Keep ropes, hands and the dockside away from an underwater vehicle's propeller.

The propeller is 288 mm in diameter. Four struts in front of it, a quarter turn apart, carry your part. Take their leading edges as datum and measure aft. The struts are 10 mm thick and 32 mm long in that direction, and end at 147.9 mm radius. Each tip has two M4 threads, 10 mm deep, at 10 and 24 mm. The blades turn between 47 and 81 mm.

Stay inside the hull's own diameter of 360 mm, and disturb the water as little as you can; the vehicle mostly goes ahead, at up to 2.5 m/s. The part must take a 200 N push from any side. It lives in seawater. We build four vehicles a year, with one of these on each.

A closed ring guards the blades all round and ties the strut tips together; fore and aft it stays open for the water. So it meets the need only from the side: a hand or a rope can still reach the blades from ahead, between the struts, and from behind, where they lie only 32 mm inside the ring. The vehicle's handling instructions must therefore say that nobody reaches in or handles ropes at the tail unless the main switch is at off or safe, either of which cuts the thruster. Bars across the ring's ends would keep hands out, but I can't square them with the wish to disturb the water little. They would stand 49 mm ahead of the blades and 32 mm behind them, where ISO 13857 allows slots of 8 mm at most, and bars 3 mm thick would then block 3 / 11 = 27% of the stream at each end. Whether the open ring and that rule are enough, or the vehicle must carry such bars, is for the lead engineer to decide. I turn it from 6061-T6 tube in two chuckings, so that its bore is round and the tip gap even: 296 mm against 288 mm leaves 4 mm.

The ring is 115 mm long and starts 2 mm ahead of the struts. It thus covers the blades and runs on 32 mm behind them.

The wall is 8 mm at the front, where countersunk M4 screws sit flush. The leading edge is rounded to 3.5 mm. From 45 mm back the outside curves in to a thin trailing edge, to leave less wake, and both its corners are chamfered by 0.5 mm.

A 200 N push midway between struts acts on a span of about 215 mm. If only 30 mm of the thick wall carried it, the stress would be 200 × 215 / 8 / 320 = 17 MPa.

CAD program (CadQuery, mm):

```python
"""Guard ring. Z points aft from its front edge, which lies 2 mm ahead of the struts' leading edges."""

import cadquery as cq

CROSS = (0, 90, 180, 270)
CLEAR = {3: 3.4, 4: 4.5, 5: 5.5, 6: 6.6, 8: 9, 10: 11}
SINK = 2.24  # head of a countersunk screw, in diameters

GUARD_LENGTH = 115
GUARD_BORE_R = 148
GUARD_WALL = 8
GUARD_SCREWS = (12, 26)
GUARD_R, GUARD_NOSE = GUARD_BORE_R + GUARD_WALL, 3.5
GUARD_TAIL_R, GUARD_EDGE = GUARD_BORE_R + 2.5, 0.5  # the trailing edge is chamfered inside and out


def make_guard_ring():
    ring = (
        cq.Workplane("XZ")
        .moveTo(GUARD_BORE_R, GUARD_NOSE)
        .radiusArc((GUARD_BORE_R + GUARD_NOSE, 0), -GUARD_NOSE)
        .lineTo(GUARD_R - GUARD_NOSE, 0)
        .radiusArc((GUARD_R, GUARD_NOSE), -GUARD_NOSE)
        .lineTo(GUARD_R, 45)
        .radiusArc((GUARD_TAIL_R, GUARD_LENGTH - GUARD_EDGE), -450)
        .lineTo(GUARD_TAIL_R - GUARD_EDGE, GUARD_LENGTH)
        .lineTo(GUARD_BORE_R + GUARD_EDGE, GUARD_LENGTH)
        .lineTo(GUARD_BORE_R, GUARD_LENGTH - GUARD_EDGE)
        .close()
        .revolve(360, (0, 0, 0), (0, 1, 0))
    )
    for angle in CROSS:
        seat = cq.Workplane("YZ").transformed(rotate=(0, angle, 0)).workplane(offset=GUARD_R)
        ring = (
            ring.copyWorkplane(seat)
            .pushPoints([(0, z) for z in GUARD_SCREWS])
            .cskHole(CLEAR[4], 4 * SINK + 0.4, 90, depth=GUARD_WALL + 1)
        )
    return ring


result = make_guard_ring()
```
